Two of these flanges keep a belt on each drive pulley, which makes 6,000 a year. From the face at the end of the pulley's teeth, a 30 mm boss stands 2.5 mm high, and its outer 1.5 mm can be rolled over to hold the flange; the teeth are 37.06 mm across and the belt's back runs 1.7 mm above them, with 0.5 mm of side room. The belt only brushes the flange as it wanders, at up to 0.6 m/s in dusty air, and one flange turns just in front of a plate with a 50 mm bore.

The flange only guides, so 1 mm sheet is enough, and it leaves 1.5 mm of the boss for rolling over. I take 5052-H32, which bends without cracking at the rim. A compound die pierces and blanks the ring in one stroke, and a press then flares it.

The bore is 30.1 mm, 0.1 mm over the boss, so the flange drops on by hand. It is flat out to 37.06 mm and rests squarely on the tooth ends. From there the rim leans outwards by 10 degrees and leads a wandering belt back in, where a flat edge would scrape it. At 42 mm outside, the rim stands 2.5 mm above the teeth and about 0.8 mm above the belt's back. It also stays within the 50 mm bore behind it.

The model, in FreeCAD:

```python
"""Pulley flange."""

import math
import FreeCAD as App
import Part
from FreeCAD import Vector

PULLEY_TEETH = 24
PITCH_D = round(PULLEY_TEETH * 5 / math.pi, 2)
PULLEY_D = PITCH_D - 1.14
PULLEY_BOSS_D = 30
RIM_D, RIM_T, RIM_FLARE, RIM_PLAY = 42, 1, 10, 0.1


def flange_face(z):
    """One face of the pulley's flange: flat over the teeth, then flared to lead the belt in."""
    flare = (RIM_D - PULLEY_D) / 2 * math.tan(math.radians(RIM_FLARE))
    return [
        Vector((PULLEY_BOSS_D + RIM_PLAY) / 2, 0, z),
        Vector(PULLEY_D / 2, 0, z),
        Vector(RIM_D / 2, 0, z + flare),
    ]


points = [*flange_face(0), *reversed(flange_face(RIM_T))]
section = Part.Face(Part.makePolygon(points + points[:1]))
flange = section.revolve(Vector(0, 0, 0), Vector(0, 0, 1), 360)

result = flange
Part.show(result)
```
